The cover over a rover's cutter motors keeps off rain, clippings and fingers. Heights are from the bumper plate below it; x is from the centre line, y ahead of the front axle.

- Motors 42 mm in diameter stand at x = ±75.5, y = 140, up to 86. Their base plate, up to 15 high, reaches x = ±133.5.
- Four posts with M5 threads end at 99.5, at x = ±38, y = 86 and 176.
- A 64 mm slide at y = 122 rises through the roof. Leads rise just behind it, at x = ±15, y = 86.
- An M8 screw with a 13 mm head, at height 52, is turned and drawn out from the front. The opening takes a rubber ring for a 20 mm hole.
- The hull leaves 134 mm each side above height 65, a roof that falls from 133 in the middle to about 105 at the sides, and a wall at y = 48. A lug under the roof hangs down to 115, at x = -21 to 21, y = 160 to 184.
- Sun, knocks, vibration. Build 200 a year.

At 200 a year a large, hollow, visible cover suits vacuum forming over one tool. ASA stands sun without paint. The formed sheet wants draft and round edges, so the walls lean 3° and the top edge has a 14 mm radius. The wall is drawn 2.5 mm thick, but the sheet must start at 4 mm: with 50 mm free round the foot, about 950 cm² of it stretches to about 1,600 cm², which leaves 2.4 mm on average. A 2.5 mm sheet would leave 1.5 mm. Corners come out thinner still, so measure them on the first piece.

The upper body is 126 mm to each side at its foot, inside the hull's 134 mm. Below, a skirt 24 mm high spreads to 138 mm to cover the base plate, where the hull leaves room.

- A V-shaped recess, 6 mm deep, runs up the front and over the roof. Its floor makes a flat land on the posts and sinks the screws below the crown.
- The roof's window leaves 1.5 mm round the slide, with a 46 mm wide bay behind for the leads.
- The 20 mm key hole in front takes the ring, through which the screw's head can pass.

The rim is trimmed 0.5 mm above the bumper, so the posts, not the edge, carry the cover.

The model, in CadQuery:

```python
"""Cowl. The bumper's top, from which the brief counts heights, lies at z = 108. The front points to -y, so the brief's y is -y here."""

import math
import cadquery as cq

WIDTH = 390
COWL_WALL, COWL_DRAFT, COWL_BOW, COWL_GAP = 2.5, 3, 900, 0.5  # its trimmed rim stands clear of the bumper
COWL_Z, COWL_TOP, COWL_SHOULDER, COWL_EDGE = 108, 216, 200, 14
COWL_X, COWL_FRONT, COWL_BACK, COWL_CORNER = 126, -208, -60, (38, 20)
SKIRT_X, SKIRT_FRONT, SKIRT_Z, SKIRT_EDGE, SKIRT_GAP = 138, -215, 132, 9, (34, 54)
VEE_X, VEE_Z, VEE_DEPTH, COWL_LAND = (15, 64), 126, 6, 210
KEY_HOLE_D = 20
LOCK_SCREW_Z = 160
COLUMN_Y = -122
SLEEVE_D = 64
POSTS = [(side * 38, y) for y in (-176, -86) for side in (1, -1)]
COWL_WINDOW = (SLEEVE_D + 3, 46, -80, 6)  # round the sleeve; width, back and corner of the leads' bay


def tan(degrees):
    return math.tan(math.radians(degrees))


def mirrored(half):
    """A whole outline from the corners of its +x half."""
    return [*half, *[(-x, y) for x, y in half[::-1]]]


def outline(points, corners, radius, grow=0):
    """A polygon with the selected corners rounded, grown all round."""
    sketch = cq.Sketch().polygon([*points, points[0]]).vertices(corners).fillet(radius).reset()
    if grow:
        wire = sketch.faces().val().outerWire()
        sketch = cq.Sketch().face(wire.offset2D(grow)[0])
    return sketch


def creases(body, foot, least=25):
    """The edges above the foot at which two faces meet at more than that angle."""
    solid = body.val()

    def sharp(edge):
        pair = edge.ancestors(solid, "Face").Faces()
        if len(pair) != 2 or edge.Length() <= 0.01 or edge.Center().z <= foot + 1:
            return False
        a, b = (face.normalAt(edge.positionAt(0.5)) for face in pair)
        return math.degrees(a.getAngle(b)) > least

    return body.edges().filter(sharp)


CLEAR = {3: 3.4, 4: 4.5, 5: 5.5, 6: 6.6}  # ISO 273, medium


def bowed(half_w, front, back, corners, inset=0):
    """The plan of cowl or skirt: a bowed front with wide corners, a straight back."""
    return (
        cq.Sketch()
        .push([(0, back - inset - 100)])
        .rect(2 * (half_w - inset), 200)
        .reset()
        .push([(0, front + COWL_BOW)])
        .circle(COWL_BOW - inset, mode="i")
        .reset()
        .vertices("<Y")
        .fillet(corners[0] - inset)
        .reset()
        .vertices(">Y")
        .fillet(corners[1] - inset)
        .reset()
    )


def drafted(half_w, front, back, corners, inset, foot, top):
    """A drafted block whose plan holds at the height of the bumper's top."""
    plans = [
        bowed(half_w, front, back, corners, inset + (z - COWL_Z) * tan(COWL_DRAFT)).moved(cq.Location((0, 0, z)))
        for z in (foot, top)
    ]
    return cq.Workplane("XY").placeSketch(*plans).loft(ruled=True)


def hood(sunk, foot):
    """The drafted block under the cowl's roof line, with a rounded top edge."""
    corners = mirrored([(WIDTH / 2, 0), (WIDTH / 2, 2 * COWL_SHOULDER - COWL_TOP - 4), (VEE_X[1] + 8, COWL_TOP)])
    roof = cq.Workplane("XZ").placeSketch(outline(corners, ">Y", 150, -sunk)).extrude(WIDTH, both=True)
    block = drafted(COWL_X, COWL_FRONT, COWL_BACK, COWL_CORNER, sunk, foot, COWL_TOP + 5).intersect(roof)
    return creases(block, foot).fillet(COWL_EDGE - sunk)


def cowl_skin(inset=0, foot=COWL_Z):
    """The cowl as one block; with inset, the tool that it is formed over."""
    skirt = (
        drafted(SKIRT_X, SKIRT_FRONT, COWL_BACK - 2, (COWL_CORNER[0] + 8, 30), inset, foot, SKIRT_Z - inset)
        .faces(">Z")
        .edges()
        .fillet(SKIRT_EDGE - inset)
    )
    lean = (SKIRT_GAP[1] - SKIRT_GAP[0]) / (SKIRT_Z - COWL_Z)
    side = (
        cq.Workplane(cq.Plane(origin=(SKIRT_GAP[0], 0, COWL_Z), xDir=(0, 1, 0), normal=(1, 0, -lean)))
        .workplane(offset=inset)
        .rect(600, 600)
        .extrude(300)
    )
    skirt = creases(skirt.intersect(side), foot).fillet(6 - inset)

    spread = (VEE_X[1] - VEE_X[0]) / (COWL_TOP - VEE_Z)
    corners = mirrored([(VEE_X[0], VEE_Z), (VEE_X[1] + 30 * spread, COWL_TOP + 30)])
    vee = cq.Workplane("XZ").placeSketch(outline(corners, "<Y", 8, inset)).extrude(WIDTH)
    return (
        creases(hood(inset, foot).cut(vee), foot)
        .fillet(4 - inset)
        .union(hood(inset + VEE_DEPTH, foot))
        .union(skirt)
        .union(skirt.mirror("YZ"))
    )


KEY_HOLE_AT = cq.Plane(
    origin=(0, COWL_FRONT + VEE_DEPTH + (LOCK_SCREW_Z - COWL_Z) * tan(COWL_DRAFT), LOCK_SCREW_Z),
    xDir=(1, 0, 0),
    normal=(0, -1, tan(COWL_DRAFT)),
)


def cowl_window():
    d, width, back, corner = COWL_WINDOW
    return (
        cq.Workplane("XY", origin=(0, COLUMN_Y, COWL_LAND - COWL_WALL - 1))
        .circle(d / 2)
        .extrude(COWL_WALL + 2)
        .moveTo(0, (back - COLUMN_Y) / 2)
        .rect(width, back - COLUMN_Y)
        .extrude(COWL_WALL + 2)
        .edges("|Z")
        .filter(lambda e: abs(abs(e.Center().x) - width / 2) < 0.01)
        .fillet(corner)
    )


key_hole = cq.Workplane(KEY_HOLE_AT).workplane(offset=1).circle(KEY_HOLE_D / 2).extrude(-(COWL_WALL + 3))
post_holes = (
    cq.Workplane("XY", origin=(0, 0, COWL_LAND + 1))
    .pushPoints(POSTS)
    .circle(CLEAR[5] / 2)
    .extrude(-(COWL_WALL + 2))
)

cowl = (
    cowl_skin(0, COWL_Z + COWL_GAP)
    .cut(cowl_skin(COWL_WALL, COWL_Z - 10))
    .cut(cowl_window())
    .cut(key_hole)
    .cut(post_holes)
)

result = cowl
```
